- This cover closes the left side and the left half of the back of a pipetting machine's tower. It meets the right half on the centre plane, and the finished back must look seamless.
- Datum: centre plane; heights from the bench; depths rearward from the plates' centre line.
- Frame's side face: 67 mm from centre, reaching back to 203.5, with M4 threads at depths 95 and 150, height 45.
- A moving plate passes through the front, out to 59.5 mm from centre.
- A block 61 mm from centre fills the front corner between heights 35 and 54.
- The back is hollowed by a curved panel: radius 72 about depth 211, height 494, ending at height 422.5.
- The cap sits at height 508; the floor is at 19, and no gap may exceed 8 mm.
- The tower travels 125 mm each way from the machine's middle; the floor under it reaches 182 mm each way.
- A fixed guard runs across in front of the tower, from the floor to height 34; its rear face is at depth 66.3.
- Screw heads may stand out by 0.5 mm at most.
- Wiped daily; 300 a year.

A box this deep, folded in one piece, would close round the brake's punch. So each half is laser-cut from 2 mm 5052, which bends without cracking, and folded twice. The halves are butt welded down the back, ground flush and powder coated.

The sheet's outside lies 71 mm from centre and 206 mm back, just clear of the frame. The front flange ends at 60.5 mm, 1 mm from the moving plate, and it stiffens the free edge. Below height 60 it is cut away for the block. The cut is 5 mm deep and runs back to depth 74: that clears the bend, which ends at depth 73, and leaves 7.7 mm to the guard. A cut of 6 mm would leave 8.7 mm, 0.7 too much.

The side runs from 24 to 508 mm, so 5 mm stay open at the floor. At the ends of the travel this fails: the side then stands 196 mm from the machine's middle, 14 mm past the floor's edge, and 13 mm open between that edge and the sheet, 5 too much. A finger can be caught there as the tower returns. The floor's designer is therefore asked to widen it to 196 mm each way from depth 67 back, which leaves 5 mm there too. Further forward it must stay at 182 mm, to clear the wall that carries the guard. The cover needs no change for this, but without the wider floor that gap stays open. Its upper rear edge follows the 72 mm radius.

Between the sheet and the frame lies a 2 mm gap. Two pressed dimples, 2 mm deep, bridge it: they rest on the frame and sink the M4 heads to 0.2 mm above the sheet.

The part in OpenSCAD (millimetres):

```openscad
// Left tower cover. One half; the two are butt welded down the back and ground flush.

$fn = 96;

TOWER_HALF = 71;
TOWER_FRONT = 69;
TOWER_REAR = 206;
COVER_BOTTOM = 24;
TOWER_TOP = 508;
SLOT = [53.5, 60.5];
SHEET_T = 2;
BEND_R = 2;
FLANGE_BOTTOM = 60;
FLANGE_CUT = 5;  // ends 1 behind the bend, and 7.7 from the fixed guard
SCOOP_Y = 139;
SCOOP_Z = 494;
SCOOP_R = 72;
SCOOP_END = 422.5;
DIMPLE_Y = [95, 150];
DIMPLE_Z = 45;
DIMPLE_D = 11;
DIMPLE_H = 2;
CLEARANCE = 4.5;  // M4
eps = 0.01;

// The tower's outline, with corners of radius r about the bends' centres.
module outline(r) {
    bend = BEND_R + SHEET_T;
    translate([-TOWER_HALF + bend, TOWER_FRONT + bend])
        offset(r = r)
            square([2 * (TOWER_HALF - bend), TOWER_REAR - TOWER_FRONT - 2 * bend]);
}

// The section of the folded sheet.
module folded() {
    difference() {
        outline(BEND_R + SHEET_T);
        outline(BEND_R);
        // the other half
        translate([0, TOWER_FRONT - 1])
            square([TOWER_HALF + 1, TOWER_REAR - TOWER_FRONT + 2]);
        // the slot in the front
        translate([-SLOT[1], TOWER_FRONT - 1])
            square([SLOT[1] + 1, SHEET_T + 2]);
    }
}

module scoop() {
    translate([-TOWER_HALF - 1, 0, 0])
        rotate([90, 0, 90])
            linear_extrude(TOWER_HALF + 2)
                difference() {
                    translate([SCOOP_Y + SCOOP_R, SCOOP_Z]) {
                        circle(SCOOP_R, $fn = 360);
                        translate([-SCOOP_R, 0])
                            square([2 * SCOOP_R, 40]);
                    }
                    translate([0, 400])
                        square([300, SCOOP_END - 400]);
                }
}

// At each screw head's bearing face, with z pointing out of the tower.
module at_dimples() {
    for (y = DIMPLE_Y)
        translate([-TOWER_HALF + DIMPLE_H, y, DIMPLE_Z])
            rotate([0, -90, 0])
                children();
}

// A 45 degree cone, DIMPLE_D across at its base.
module dimple() {
    h = DIMPLE_H + eps;
    cylinder(h = h, d1 = DIMPLE_D, d2 = DIMPLE_D + 2 * h);
}

difference() {
    union() {
        difference() {  // whole, it would close round the brake's punch
            translate([0, 0, COVER_BOTTOM])
                linear_extrude(TOWER_TOP - COVER_BOTTOM)
                    folded();
            scoop();
            translate([-TOWER_HALF - 1, TOWER_FRONT - 1, COVER_BOTTOM - 1])
                cube([TOWER_HALF + 2, FLANGE_CUT + 1, FLANGE_BOTTOM - COVER_BOTTOM + 1]);
        }
        at_dimples()
            translate([0, 0, -SHEET_T])
                dimple();
    }
    at_dimples() {
        dimple();
        translate([0, 0, -SHEET_T - 1])
            cylinder(h = SHEET_T + 1 + eps, d = CLEARANCE);
    }
}
```
